On a car's rear axle, the right lower control arm and a bump stop both need a mounting on the axle tube. Positions are from the tube's axis, in a frame that leans 6° down towards the front and is toed in by 8°.

- Tube: 76.1 mm across, weldable steel.
- Arm: 60 mm wide at its end, on a 1/2 inch bolt 11 mm ahead and 101 mm below. It pushes and pulls with up to 17 kN, fore and aft.
- Bump stop: 41 mm across, on an M8 stud, 67 mm ahead and 9 mm outboard. Its seat is 39.5 mm up and takes up to 6 kN.
- The spring's pad ends 57 mm inboard; the shock absorber's bracket starts 44 mm outboard.
- Road water and salt; painted by the buyer.
- Needed: 1,500 a year.

One folded plate can do both jobs: a platform on top for the bump stop, and two cheeks that hang down beside the arm. It is 5 mm S355, laser-cut and formed in a die, because the cheeks are deep. The folds have a 12.5 mm outside radius.

At 71 mm wide it leaves 61 mm between the cheeks for the arm. Each cheek takes 8.5 kN on its 13 mm hole: 8,500 / (5 x 12.7) = 134 MPa. The cheeks widen upwards from a foot of 30 mm radius round the bolt to about 96 mm just under the tube. There the arm's push bends them with 17,000 x 62 / 15,360 = 69 MPa.

The tube crosses at 8°, so the two saddles are set at different distances and cut slightly long. The platform's rear edge is slanted to follow the tube.

CAD program (CadQuery, mm):

```python
"""Right arm bracket."""

from math import cos, radians, sin, tan
import cadquery as cq

TUBE_D = 76.1  # the stock size next to 3 inch
TUBE_R = TUBE_D / 2
PLATE_T = 5
FOLD = 2.5 * PLATE_T
SADDLE_R = TUBE_R + 0.1
BRACKET_HOLE = 13  # for 1/2 inch bolts
ARM_W = 71
ARM_H = 39.5
ARM_TOE = 8
ARM_REAR = 16.5
ARM_BEND = (41, 87)
ARM_PIVOT, ARM_FOOT_R, ARM_HEEL = (11, -101), 30, (-35, -26)
BUMP_AT, BUMP_HOLE = (9, 67), 9


def channel(width, height, bend, web, cheeks, fold=FOLD):
    """A plate folded to a U along y: the web on top, and a cheek at -x and at +x."""
    plate = cq.Workplane("XY", origin=(0, 0, height)).placeSketch(web).extrude(-PLATE_T)
    x, z = width / 2 - fold, height - fold
    inner = fold - PLATE_T
    c, s = cos(radians(45)), sin(radians(45))
    for side, cheek in zip((-1, 1), cheeks):
        plate = plate.union(
            cq.Workplane("YZ", origin=(side * width / 2, 0, 0))
            .placeSketch(cheek)
            .extrude(-side * PLATE_T)
        )
        plate = plate.union(
            cq.Workplane("XZ", origin=(0, bend[0], 0))
            .moveTo(side * x, height)
            .threePointArc((side * (x + fold * c), z + fold * s), (side * width / 2, z))
            .lineTo(side * (x + inner), z)
            .threePointArc((side * (x + inner * c), z + inner * s), (side * x, z + inner))
            .close()
            .extrude(-(bend[1] - bend[0]))
        )
    return plate


hand = 1

flat, top, slant = ARM_W / 2 - FOLD, ARM_H - FOLD, -hand * tan(radians(ARM_TOE))
web = (
    cq.Sketch()
    .polygon([
        (-flat, ARM_REAR - flat * slant),
        (flat, ARM_REAR + flat * slant),
        (flat, ARM_BEND[1]),
        (-flat, ARM_BEND[1]),
        (-flat, ARM_REAR - flat * slant),
    ])
    .push([(hand * BUMP_AT[0], BUMP_AT[1])])
    .circle(BUMP_HOLE / 2, mode="s")
    .reset()
)
cheeks = []
for side in (-1, 1):
    tube_y = side * (ARM_W - PLATE_T) / 2 * slant
    cheek = (
        cq.Sketch()
        .arc(ARM_PIVOT, ARM_FOOT_R, 192, 150)
        .segment((ARM_BEND[1], top))
        .segment((ARM_BEND[0], top))
        .segment((tube_y + TUBE_R + 3, 0))
        .segment((tube_y, 0))
        .segment(ARM_HEEL)
        .close()
        .assemble()
        .push([(tube_y, 0)])
        .slot(1.5, 2 * SADDLE_R, mode="s")
        .reset()
        .push([ARM_PIVOT])
        .circle(BRACKET_HOLE / 2, mode="s")
        .reset()
    )
    cheeks.append(cheek)

result = channel(ARM_W, ARM_H, ARM_BEND, web, cheeks)
```
